On a diesel generator set, a small control box stands on two posts of 25 mm square steel tube, 2 mm thick, and each post needs a foot on the steel beam below. Taking the post's axis as datum, the beam's flat top reaches 44 to either side across the beam and runs on freely along it, and has one tapped M8 hole 30 to one side, on the line through both posts. Someone tugging at the box's door pulls with up to 200 N along the beams, 380 above them, shared by both feet, while the running engine shakes the box; 400 feet are needed a year, for a dry plant room.

One M8 bolt beside the post has to stop the box from tipping toward whoever pulls its door. The foot is a flat plate, laser-cut from 8 mm S235 and welded under the post, where it also closes the tube's end.

Along the beam it is 54 wide, because that width works against the tipping: each foot takes 200 x 380 / 2 = 38 N m, and with its edge 27 from the bolt's line the bolt sees 38,000 / 27 = 1,400 N. A plate only as wide as the post would more than double that.

The bolt stands 17.5 from the post's face, so its head clears the post by 10. Where the plate leaves the post, the whole 38 N m may twist it: 3 x 38,000 / (54 x 8²) = 33 MPa in shear, which S235 bears easily.

Across the beam the plate runs from 17 on the plain side, enough for the weld, to 42 on the bolt's side, just inside the beam's flat. The hole is 9, for easy fitting.

CAD program (build123d, mm):

```python
"""Post foot."""

from math import acos, sin, tan
from build123d import *

CLEAR = {4: 4.5, 5.5: 6, 6: 6.6, 8: 9, 10: 11, 12: 13.5, 14: 15, 16: 17.5, 20: 22, 24: 25}
POST_FOOT_W = 54
POST_FOOT_T = 8
ADD = Mode.ADD


def bent_line(points, radii, closed=False):
    """Straights through the points, with a tangent arc at each corner that has a radius."""
    points, corners, edges = [Vector(p) for p in points], [], []
    for k, (corner, radius) in enumerate(zip(points, radii)):
        if radius and (closed or 0 < k < len(points) - 1):
            back, on = (points[k - 1] - corner).normalized(), (points[(k + 1) % len(points)] - corner).normalized()
            half = acos(back.dot(on)) / 2
            corners.append((corner + back * (radius / tan(half)), corner + (back + on).normalized() * (radius / sin(half) - radius), corner + on * (radius / tan(half))))
        else:
            corners.append((corner,))
    for k, corner in enumerate(corners):
        if len(corner) == 3:
            edges.append(Edge.make_three_point_arc(*corner))
        following = corners[(k + 1) % len(corners)][0]
        if (closed or k < len(corners) - 1) and (following - corner[-1]).length > 1e-6:
            edges.append(Edge.make_line(corner[-1], following))
    return Wire(edges)


def outline(corners, radius=0):
    """A closed outline through corners (u, v) or (u, v, radius)."""
    return bent_line([c[:2] for c in corners], [c[2] if len(c) > 2 else radius for c in corners], closed=True)


def oblong(u0, u1, v0, v1, radius=0):
    (u0, u1), (v0, v1) = sorted((u0, u1)), sorted((v0, v1))
    return outline([(u0, v0), (u1, v0), (u1, v1), (u0, v1)], radius)


def circle(d, u=0, v=0):
    return Wire.make_circle(d / 2, Plane(origin=(u, v, 0)))


def prism(axis, shape, start, end, mode=ADD, holes=()):
    """Extrudes an outline along X (drawn in y, z), Y (x, z) or Z (x, y)."""
    plane, way = {"X": (Plane.YZ, Vector(1, 0, 0)), "Y": (Plane.XZ, Vector(0, 1, 0)), "Z": (Plane.XY, Vector(0, 0, 1))}[axis]
    sketch = Face(shape if isinstance(shape, Wire) else outline(shape), list(holes))
    add(Solid.extrude(Pos(way * start) * plane.location * sketch, way * (end - start)), mode=mode)


shape = oblong(-17, 42, -POST_FOOT_W / 2, POST_FOOT_W / 2, 3)
thickness = POST_FOOT_T
holes = [circle(CLEAR[8], 30)]

with BuildPart() as flat:
    prism("Z", shape, 0, thickness, holes=holes)

result = flat.part
```
